A row of magnets and steel rings forms the core of an air cylinder's piston. One piece must run through the row and tie the piston's two end pieces together.

- Row: 24 mm long, holes 4 mm.
- End pieces, measured from the row's faces outward: a 4 mm pilot hole 1.7 mm deep, then a 60 degree conical seat, run-out room to 3.7 mm, and an M3 thread to 9.6 mm.
- The piece is driven hard into one end piece first. The second is then screwed on with 0.6 N m and must clamp the row, not the shaft.
- Working load: 137 N of pull.
- It must not short-circuit the magnets' field.
- Yearly need: 20,000.

Carbon steel would lead the field through the middle of the magnets, so the material is stainless 304. Cold heading suits a plain stepped pin in this number, and it hardens the ends. They need that: 0.6 N m on M3 gives about 1 kN, or 200 MPa over 5.03 mm², while the 137 N load adds only 27 MPa.

The body is 3.9 mm across, a slip fit in the 4 mm holes, and 27 mm long. Its conical shoulder seats 1.8 mm deep in the first end piece. At the other end it stops 0.6 mm short of the seat, so the second end piece tightens on the row.

Overall length is 41 mm, with 5.5 mm of rolled thread at each end. Next to each thread the shaft keeps the 2.68 mm blank diameter from which the thread is rolled. A slot 0.5 mm wide and 0.8 mm deep in one end takes the driver.

The part in CadQuery (millimetres):

```python
"""Shaft, its middle at z = 0. The row's faces lie at z = -11.7 and z = 12.3; the slotted end, at +z, takes the second end piece."""

from math import radians, tan
import cadquery as cq

LEAD_IN = 0.3
PILOT_D = 4
SEAT_ANGLE = 60  # of the cone at the pilot hole's end, and of the shaft's shoulder that stops on it
SHAFT_L, SHAFT_BODY_L = 41, 27
SHAFT_D = PILOT_D - 0.1  # slip fit in the stack and in the pistons' pilot holes
SHAFT_THREAD, SHAFT_PITCH, SHAFT_THREAD_L = 3, 0.5, 5.5  # M3
SHAFT_BLANK_D = SHAFT_THREAD - 0.65 * SHAFT_PITCH  # before the thread is rolled
SEAT_SLOPE = tan(radians(SEAT_ANGLE / 2))
SHAFT_CONE_L = (SHAFT_D - SHAFT_BLANK_D) / 2 / SEAT_SLOPE
SHAFT_SLOT_W, SHAFT_SLOT_DEPTH = 0.5, 0.8  # for the driver


def both_ends(points):
    """The points of one end, followed by their mirror image at the other."""
    return [*points, *((r, -z) for r, z in reversed(points))]


end, shoulder = SHAFT_L / 2, SHAFT_BODY_L / 2
run_out = end - SHAFT_THREAD_L
shaft = (
    cq.Workplane("XZ")
    .polyline(both_ends([
        (0, end), (SHAFT_THREAD / 2 - LEAD_IN, end), (SHAFT_THREAD / 2, end - LEAD_IN), (SHAFT_THREAD / 2, run_out),
        (SHAFT_BLANK_D / 2, run_out), (SHAFT_BLANK_D / 2, shoulder + SHAFT_CONE_L), (SHAFT_D / 2, shoulder)]))
    .close()
    .revolve(360, (0, 0), (0, 1))
)
# driver slot
slot = cq.Workplane("XY", origin=(0, 0, end)).rect(SHAFT_D, SHAFT_SLOT_W).extrude(-SHAFT_SLOT_DEPTH)

result = shaft.cut(slot)
```
